This is the core of a rotary spray gun: it joins body and nose, holds the air turbine and feeds it. 300 a year. Measure forward from the turbine's back face.

- Body and nose meet at 0. Each has an M90 × 2 internal thread reaching 16 mm from there (16.5 mm in the nose), then a 4 mm long relief, 90.6 mm wide. The body's relief ends at a shoulder round its 84 mm bore, where the core's rear face seats.
- The nose has an 82 mm sealing bore from 22 to 29 mm.
- The turbine is 65.9 mm across for its first 20 mm.
- On its 54 mm circle lie 5 mm air ports at 10, 50, 130 and 170 degrees, exhausts at 238 and 302, M4 threads at 90, 210 and 330, and a speed window at 270 for an M6 pick-up.
- An 18 mm hexagon paint nipple stands behind its centre.
- Hose fittings are M10 × 1, with 6.5 mm of thread.

Air is at 6 bar and can fill the nose. The turbine is at 90 kV.

The turbine is live, so the core is acetal, turned first and then drilled on the mill. One M90 × 2 thread, 40 mm long, takes the body on its rear half and the nose on its front half, which keeps both on one axis. If the jets block, 6 bar on the 82 mm bore pushes the nose off with 3.2 kN. Over 16.5 mm of thread that is about 1.4 N/mm² in shear.

Ahead of the thread, a spigot just under 82 mm carries an O-ring groove, 79 mm across. The turbine drops into a 66 mm pocket, 28 mm deep, onto a 20 mm floor.

The floor does the plumbing. Each air port is drilled 5 mm through, tapped 8 mm deep from behind, and has a recess 9 mm wide and 1.2 mm deep in front. A 1.5 mm O-ring is squeezed there by a fifth. A 22 mm centre hole clears the nipple's corners. Exhausts, pick-up and three screws share the same circle.

The model, in build123d:

```python
"""Gun manifold. z points forward from its rear face; the turbine's back face is at z = 20."""

import math
from build123d import *

CLEAR = {3: 3.4, 4: 4.5, 5: 5.5, 6: 6.6, 8: 9, 10: 11}
LEAD_IN = 0.5
BODY_THREAD = (90, 2, 20)
SEAL_D, SEAL_L, SEAL_GROOVE = 82, 8, (79, 2.65)
PORT_GLAND = (9, 1.2)
TURBINE_D = 66
PORT_PCD = 54
PORT_D = 5
PORT_THREAD = (10, 1, 8)
AIR_PORTS = {"turbine air": 10, "brake air": 50, "bearing air": 130, "shaping air": 170}
TURBINE_SCREWS, EXHAUSTS, PICKUP_AT = (90, 210, 330), (238, 302), 270
MANIFOLD_BORE = 22


def polar(diameter, *angles):
    return [(diameter / 2 * math.cos(math.radians(a)), diameter / 2 * math.sin(math.radians(a))) for a in angles]


def outline(points, plane=Plane.XY):
    """A polygon; a third number rounds that corner."""
    with BuildSketch() as sketch:
        turn = sum(a[0] * b[1] - a[1] * b[0] for a, b in zip(points, [*points[1:], points[0]]))
        Polygon(*[p[:2] for p in (points if turn > 0 else points[::-1])], align=None)
        for p in points:
            if len(p) > 2 and p[2]:
                fillet(sketch.vertices().sort_by_distance((p[0], p[1], 0))[0], p[2])
    return plane * sketch.sketch


def discs(points, diameter, plane=Plane.XY):
    with BuildSketch() as sketch:
        with Locations(*points):
            Circle(diameter / 2)
    return plane * sketch.sketch


def turned(points):
    """Half the section of a round piece, from diameters and heights."""
    return outline([(p[0] / 2, *p[1:]) for p in points], Plane.XZ)


d, _, deep = BODY_THREAD
top, groove, spigot, bore = 2 * deep + SEAL_L, 2 * deep + 2.5, SEAL_D - 0.2, MANIFOLD_BORE
with BuildPart() as p:
    revolve(turned([(bore, 0), (d - 3, 0), (d, 1.5), (d, 2 * deep - 1.5), (d - 3, 2 * deep), (spigot, 2 * deep), (spigot, groove), (SEAL_GROOVE[0], groove),
                    (SEAL_GROOVE[0], groove + SEAL_GROOVE[1]), (spigot, groove + SEAL_GROOVE[1]), (spigot, top - LEAD_IN), (spigot - 1, top),
                    (TURBINE_D + 1, top), (TURBINE_D, top - LEAD_IN), (TURBINE_D, deep), (bore, deep)]), Axis.Z)
    with Locations(*polar(PORT_PCD, *AIR_PORTS.values(), *EXHAUSTS)):
        Hole(PORT_D / 2)
    ports = polar(PORT_PCD, *AIR_PORTS.values())
    extrude(discs(ports, PORT_THREAD[0]), PORT_THREAD[2], mode=Mode.SUBTRACT)  # M10 x 1 for the fittings
    extrude(discs(ports, PORT_GLAND[0], Plane.XY.offset(deep)), -PORT_GLAND[1], mode=Mode.SUBTRACT)
    with Locations(*polar(PORT_PCD, PICKUP_AT)):  # M6 for the speed pick-up
        Hole(6 / 2)
    with Locations(*polar(PORT_PCD, *TURBINE_SCREWS)):
        Hole(CLEAR[4] / 2)

result = p.part
```
